- Datum: centre of the cover's underside, z up, nose toward -x.
- This is the cover of a small camera-flown quadcopter. It shields the electronics below it and holds the camera.
- It fixes to four M2 threaded posts at (±18.03, 0) and (0, ±18.03) mm, with tips at z = 6.1. A tall circuit board can hold the cover 2.1 mm higher.
- The camera is 14 wide x 14 x 8 mm, with an M2 screw in the middle of each side and a 10 mm lens. It goes in from below, and its tilt is set by hand from 25 to 40 degrees upward.
- An aerial leaves at the tail.
- Propellers of 65 mm turn about (±38.9, ±38.9); stay at least 5 mm clear of them.
- It must pull off by hand without tools, yet stay on in a 100 g knock with 5 g of gear inside. Crashes are routine.
- We need 400 a year. Our filament printer runs rigid plastics only.

Holding on without fasteners calls for a soft material, so the cover is TPU. Our printer can't run that, so the cover is bought in. It is drawn for injection moulding, but a print service can run TPU too, with no mould to pay off over a small volume. Price both before a mould is cut.

Four solid ears have 1.65 mm holes that stretch over the M2 threads, with a 2.4 mm mouth to find each post. The grip is a little over 4 mm long, and about half that under a tall board, a case to test once the TPU has aged.

The walls are about 1.1 mm, thinning to some 0.8 mm over the camera's corners. Two pads inside the cheeks stand 14.3 mm apart, and the camera's screws draw them in to clamp it. The pads run up to the roof so the core can draw downward. A swept pocket lets the case turn, and a 13.2 x 14.2 mm window on a 35 degree axis gives a 10 mm lens 22 to 45 degrees.

The rim curves inward between the ears, which keeps it 8.8 mm from the propellers. The aerial slot is open downward, so the same core forms it. The mould's halves part along the fin. The lens window needs a slide along its 35 degree axis, because the nose wall below it would catch a plug on the core, and the cheeks would catch one on the halves.

The model, in CadQuery:

```python
"""Canopy."""

import math
from itertools import accumulate
import cadquery as cq

BOARD_SQUARE = 25.5  # whoop board pattern 25.5 x 25.5, M2, standing as a diamond
CAMERA_WIDTH, CAMERA_PLAY = 14, 0.3  # nano camera 14 x 14, one M2 screw a side
CAMERA_DEPTH = 8  # its case, with the screws in the middle
M2_HOLE = 2.1
POST_R = BOARD_SQUARE / math.sqrt(2)
RIM_H = 4
WALL = 1.1
DRAFT = 1  # of the rim
BEARINGS = [0, 5, 14, 28, 45, 62, 76, 85, 90, 95, 104, 118, 135, 152, 166, 175, 180]  # from the tail to the nose
RIM = [20.3, 19.6, 17, 14.4, 13.2, 14.4, 17, 19.6, 20.3, 19.5, 16.8, 14.2, 13.1, 13.9, 16.2, 19.1, 20.1]  # radius at each bearing
ROOM_RIM = [15.7, 15.6, 15.1, 13.2, 12.1, 13.2, 15.1, 15.6, 15.7, 15.6, 15, 13, 12, 12.7, 14.6, 15.5, 15.7]
SKIN = [
    ((-13, RIM_H), (10.5, RIM_H), (13.3, RIM_H), (2.6, 2.7), 0, 1),  # rim
    ((-13, 5.1), (10.5, 5.1), (13.3, 5.1), (2.6, 2.7), 0, 0.92),  # ears
    ((-13, 6), (10.5, 6.1), (13.3, 5.9), (2.8, 2.7), 0, 0.65),
    ((-13.1, 7.2), (10.5, 7.6), (13.3, 6.7), (3, 2.7), 0, 0.36),  # skirt
    ((-13.1, 10.2), (10.1, 10.6), (13.4, 8.7), (3.4, 2.7), 0.05, 0.12),
    ((-12.9, 14.4), (9.3, 14.8), (13.4, 11), (4, 2.6), 0.1, 0),  # cheeks
    ((-12.5, 18), (8.7, 18.7), (13.4, 12.5), (4.6, 2.5), 0.15, 0),
    ((-11.8, 20.6), (8.2, 21.1), (13.4, 13.7), (5, 2.1), 0.12, 0),
    ((-10.8, 21.9), (6.9, 22.2), (13.6, 14.9), (5, 1.9), 0.08, 0),
    ((-8, 22.6), (3.7, 22.4), (14.3, 17.6), (3, 1.9), 0, 0),  # roof
    ((-4.2, 23), (1.7, 23.1), (15.3, 21.7), (2.2, 2.2), 0, 0),  # fin's root
    ((-2, 23.4), (0.7, 25.5), (15.7, 27.6), (3, 3), 0, 0),  # fin's top edge
]
ROOM_RIM_H = 3.5
ROOM = [  # the hollow under the skin
    ((-12, ROOM_RIM_H), (9.5, ROOM_RIM_H), (12.2, ROOM_RIM_H), (2.6, 2.7), 0, 1),
    ((-11.9, 6.5), (9.2, 6.8), (12.2, 6), (3.1, 2.7), 0, 0.48),
    ((-12, 10), (8.9, 10.2), (12.3, 8.6), (3.4, 2.7), 0.05, 0.15),
    ((-11.8, 14.2), (8.2, 14.6), (12.3, 11), (4, 2.6), 0.1, 0),
    ((-11.4, 17.8), (7.6, 18.5), (12.3, 12.5), (4.6, 2.5), 0.15, 0),
    ((-10.8, 20), (7, 20.4), (12.2, 14.1), (5, 2), 0.12, 0),
    ((-10, 20.9), (5.6, 21.2), (12, 16.2), (5, 1.7), 0.1, 0),
    ((-8, 21.4), (3.3, 21.6), (9.8, 19.9), (3, 1.7), 0, 0),
    ((-5, 21.9), (1.4, 21.9), (5, 21.9), (2.5, 1.8), 0, 0),
]
LOFT_STEPS = 40
FIN_TIP, FIN_TIP_R = (14.4, 26), 1.4
FACE_AT, FACE_TILT = (-9.2, 0, 19), 42  # the slanted face round the lens
PIVOT_X, PIVOT_Z = -2.3, 13
CASE_TILTS = (15, 45)  # between these the camera's case turns freely in its pocket
LENS_TILT, LENS_W, LENS_H = 35, 13.2, 14.2  # the window's axis meets the tilt axis; a 10 mm lens swings from 22 to 45 degrees in it
LENS_FROM, LENS_TO = 3, 15  # the window's cut, measured from the tilt axis
BOSS_W, BOSS_H, BOSS_TAPER = 5.5, 4, 15  # pads inside the cheeks that grip the camera; they run up to the roof so that the core draws
RECESS_D, RECESS_Y = 3.8, 8.8  # seats of the camera screws' heads
AERIAL_W, AERIAL_X, AERIAL_TOP, AERIAL_R = 2.5, 15.4, 11.2, 0.4  # the aerial slot is open downward
EAR_HOLE = 1.65  # the soft ear stretches over the M2 post and grips it
EAR_MOUTH, EAR_LEAD_IN = 2.4, 1.5


def ring(row, rim):
    """The right half of a section of the canopy: an egg that is arched through nose, flanks and tail, and flares toward the rim."""
    (nose_x, nose_z), (flank_y, flank_z), (tail_x, tail_z), (fore, aft), taper, flare = row
    half = []
    for bearing, radius in zip(BEARINGS, rim):
        c, s = math.cos(math.radians(bearing)), math.sin(math.radians(bearing))
        n = fore if c < 0 else aft
        full = (abs(c) ** n + abs(s) ** n) ** (-1 / n)
        u = c * full
        x, y = (nose_x + tail_x + u * (tail_x - nose_x)) / 2, flank_y * s * full * (1 + taper * u)
        z = flank_z + u * (tail_z - nose_z) / 2 + u * u * ((tail_z + nose_z) / 2 - flank_z)
        half.append(cq.Vector(x + (radius * c - x) * flare, y + (radius * s - y) * flare, z))
    return half


def hood(rows, rim):
    """A solid with a drafted rim from z = 0 and the loft through the rings above it, mirrored about its middle."""
    knots = [0, *accumulate((b - a) ** 0.7 for a, b in zip(BEARINGS, BEARINGS[1:]))]
    rings = [ring(row, rim) for row in rows]
    rises = [0, *accumulate(sum((q - p).Length for p, q in zip(a, b)) for a, b in zip(rings, rings[1:]))]
    ribs = [cq.Edge.makeSpline(list(points), parameters=rises) for points in zip(*rings)]
    sections = []
    for step in range(LOFT_STEPS + 1):  # sections at even steps keep the loft from bulging
        points = [rib.positionAt(rises[-1] * step / LOFT_STEPS, mode="parameter") for rib in ribs]
        ends = [cq.Vector(0, points[1].y / knots[1], 0), cq.Vector(0, -points[-2].y / knots[1], 0)]
        arc = cq.Edge.makeSpline(points, tangents=ends, parameters=knots, scale=False)
        middle = cq.Edge.makeLine(arc.endPoint(), arc.startPoint())
        sections.append(cq.Wire.assembleEdges([arc, middle]))
    side = cq.Workplane(obj=cq.Solid.makeLoft(sections)).faces("not %PLANE").faces(">Y")
    bottom, top = side.edges("<Z").val(), side.edges(">Z").val()
    height = bottom.startPoint().z
    spread = 1 + height * math.tan(math.radians(DRAFT)) / min(rim)
    foot = bottom.translate(cq.Vector(0, 0, -height)).scale(spread)
    right = [side.val(), cq.Face.makeRuledSurface(foot, bottom)]
    caps = [cq.Face.makeFromWires(cq.Wire.assembleEdges([arc, arc.mirror("XZ")])) for arc in (foot, top)]
    return cq.Solid.makeSolid(cq.Shell.makeShell([*right, *(face.mirror("XZ") for face in right), *caps]))


def looking_up(origin, tilt):
    """The plane at origin that looks forward, and up by tilt."""
    return cq.Plane(
        origin=origin,
        xDir=(0, 1, 0),
        normal=(-math.cos(math.radians(tilt)), 0, math.sin(math.radians(tilt))),
    )


PIVOT = (PIVOT_X, 0, PIVOT_Z)
FACE, LENS = looking_up(FACE_AT, FACE_TILT), looking_up(PIVOT, LENS_TILT)
CHEEKS = [cq.Plane(origin=PIVOT, xDir=(0, 0, 1), normal=(0, side, 0)) for side in (1, -1)]


def before_face(offset=0):
    """A block that covers all in front of the slanted face."""
    return cq.Workplane(FACE).workplane(offset=offset).rect(60, 60).extrude(30)


def canopy_outside():
    """The solid hood with its slanted face, the fin's round tip and the seats of the camera's screws."""
    tip = cq.Workplane("XZ", origin=(FIN_TIP[0], 0, FIN_TIP[1]))
    corner = tip.rect(2 * FIN_TIP_R, 2 * FIN_TIP_R, centered=False).extrude(FIN_TIP_R, both=True)
    corner = corner.cut(cq.Workplane(tip.plane).circle(FIN_TIP_R).extrude(2 * FIN_TIP_R, both=True))
    outside = cq.Workplane(obj=hood(SKIN, RIM)).cut(before_face()).cut(corner)
    for cheek in CHEEKS:
        recess = cq.Workplane(cheek).workplane(offset=RECESS_Y).circle(RECESS_D / 2).extrude(RECESS_D)
        screw = cq.Workplane(cheek).workplane(offset=RECESS_Y).circle(M2_HOLE / 2).extrude(-BOSS_H)
        outside = outside.cut(recess).cut(screw)
    return outside


def canopy_room():
    """All that is open from below: the hollow, the pocket that the camera's corners sweep, and the aerial slot."""
    seat = (CAMERA_WIDTH + CAMERA_PLAY) / 2
    corner = math.hypot(CAMERA_WIDTH, CAMERA_DEPTH) / 2
    low, high = CASE_TILTS
    swing = math.radians(high - low) / 2
    swept = CAMERA_DEPTH * math.cos(swing) + CAMERA_WIDTH * math.sin(swing)
    room = cq.Workplane(obj=hood(ROOM, ROOM_RIM)).cut(before_face(-WALL))
    for cheek in CHEEKS:
        boss = (
            cq.Workplane(cheek)
            .workplane(offset=seat)
            .center(PIVOT_Z, 0)
            .slot2D(2 * PIVOT_Z + BOSS_W, BOSS_W)
            .extrude(BOSS_H, taper=-BOSS_TAPER)
        )
        room = room.cut(boss)
    band = (
        cq.Workplane(CHEEKS[0])
        .transformed(rotate=(0, 0, (low + high) / 2))
        .rect(3 * corner, swept + CAMERA_PLAY)
        .extrude(CAMERA_WIDTH, both=True)
    )
    pocket = (
        cq.Workplane(CHEEKS[0])
        .circle(corner + CAMERA_PLAY / 2)
        .extrude(seat, both=True)
        .intersect(band)
    )
    aerial = (
        cq.Workplane("XY")
        .center(AERIAL_X / 2, 0)
        .rect(AERIAL_X, AERIAL_W)
        .extrude(AERIAL_TOP)
        .edges("|Z")
        .fillet(AERIAL_R)
    )
    return room.union(pocket).union(aerial)


def lens_window():
    return (
        cq.Workplane(LENS)
        .workplane(offset=LENS_FROM)
        .ellipse(LENS_W / 2, LENS_H / 2)
        .extrude(LENS_TO - LENS_FROM)
    )


def ear_holes():
    hole = (
        cq.Workplane("XZ")
        .polyline([
            (0, 0),
            (EAR_MOUTH / 2, 0),
            (EAR_HOLE / 2, EAR_LEAD_IN),
            (EAR_HOLE / 2, 2 * RIM_H),
            (0, 2 * RIM_H),
        ])
        .close()
        .revolve(360, (0, 0, 0), (0, 1, 0))
        .val()
    )
    return cq.Workplane("XY").polarArray(POST_R, 0, 360, 4).eachpoint(lambda loc: hole.moved(loc))


result = canopy_outside().cut(canopy_room()).cut(lens_window()).cut(ear_holes())
```
